- Guides and holds the front of a drone's battery, which slides in from the rear by hand.
- Datum: centre of the deck, X forward, Z up, mm.
- Battery: 195 × 77 × 64, 1.95 kg, on a 0.5 pad, its front at x = 55.5. Packs vary, and may swell by 2 mm. A strap at x = −124 holds the rear.
- Deck: 3.6 holes at x = 0 and 50, y = ±45; screws come from below.
- Room: radios stand from y = ±49 outward, a flight controller from x = 75 forward. The cover's underside is at z = 70.5 behind x = 18, and at 68 in front of it.
- Loads in flight: up to the battery's weight, forward or upward.
- It mustn't chafe the pack. 60 a year.

The hoop goes where the cover is highest, at x = ±8. Its opening leaves 2.5 mm at each side of the pack and 3.7 mm above, for swollen packs; a foam pad can take up the space above. That leaves 2.3 mm under the cover for the band on top and its bow, so the band is 1.6 mm thick. It ends at z = 69.8, 0.7 mm below the cover.

The hoop carries about two thirds of an upward load, 13 N. Over 82 mm, taken as simply supported, that bends the 16 × 1.6 mm band to 13 × 82 / 8 / 6.6 = 20 MPa. The aluminium bears it, but foam squeezed hard by a swollen pack adds to it, so the band is the part to test.

The bow sets the material. PA12 is too limp: even with both ends held rigid, 13 N bows the band by 13 × 82³ / (384 × 1700 × 5.3) = 2 mm, with only 0.7 mm free above it. So the whole hoop is of aluminium AlSi10Mg: simply supported, its band bows by 5 × 13 × 82³ / (384 × 69000 × 5.3) = 0.26 mm. Squeezed foam adds to the bow too, and at 35 N in all the band touches the cover, so the test must measure it. The hoop weighs 33 g, 21 g more than in PA12, and costs several times as much.

Low rails, 12 mm high, run forward from the hoop and end in two stops, 1 mm ahead of the pack. They catch its lower corners and leave the middle open. Laser melting makes hoop, rails, stops and four screw bosses in one piece, without tooling. The bosses are tapped M3, 8 mm deep, and their screws go in with thread locker. All edges are broken, and the hoop is blasted smooth and anodised, so that bare, rough metal doesn't rub the pack. The bosses reach y = ±48.5, just short of the radios, and the entry edges, two upright and one under the band, have 1 mm chamfers: left square, any of the three can chafe the pack as it slides in.

The model, in CadQuery:

```python
"""Battery hoop. The battery slides in from the rear, under the hoop and along its rails to two stops."""

import cadquery as cq

M3_CORE = 2.5  # tapped M3
BATTERY = (195, 77, 64)
BATTERY_X = -42
PAD_T = 0.5
BATTERY_NOSE = BATTERY_X + BATTERY[0] / 2
HOOP_L, HOOP_T, HOOP_BAND, RAIL_H, STOP_W, BOSS_D = 16, 2.5, 1.6, 12, 8, 7  # HOOP_BAND: stiff enough only in aluminium
HOOP_SIDE = 2.5
HOOP_ABOVE = 3.7
HOOP_AHEAD = 1
HOOP_H = PAD_T + BATTERY[2] + HOOP_ABOVE
HOOP_SCREWS = [(x, y) for x in (0, 50) for y in (-45, 45)]

wide, front = BATTERY[1] + 2 * HOOP_SIDE, BATTERY_NOSE + HOOP_AHEAD
hoop = (
    cq.Workplane("XY")
    .box(HOOP_L, wide + 2 * HOOP_T, HOOP_H + HOOP_BAND, centered=(True, True, False))
    .edges("|X and >Z")
    .fillet(HOOP_BAND)
)
rails = (
    cq.Workplane("XY")
    .box(front + HOOP_T, wide + 2 * HOOP_T, RAIL_H, centered=(False, True, False))
    .cut(cq.Workplane("XY").box(front + HOOP_T, wide - 2 * STOP_W, RAIL_H, centered=(False, True, False)))
)
bosses = cq.Workplane("XY").pushPoints(HOOP_SCREWS).circle(BOSS_D / 2).extrude(RAIL_H)
battery_space = (
    cq.Workplane("XY")
    .box(BATTERY[0], wide, HOOP_H, centered=(False, True, False))
    .translate((front - BATTERY[0], 0, 0))
)
hoop = hoop.union(rails).union(bosses).cut(battery_space)

# The entry edges: two upright, and one under the band
mouth = cq.selectors.BoxSelector(
    (-HOOP_L / 2 - 0.1, -wide / 2 - 0.1, 1),
    (-HOOP_L / 2 + 0.1, wide / 2 + 0.1, HOOP_H + 0.1),
)
hoop = hoop.edges(mouth).chamfer(1)

screw_holes = cq.Workplane("XY").pushPoints(HOOP_SCREWS).circle(M3_CORE / 2).extrude(10)
result = hoop.cut(screw_holes)
```
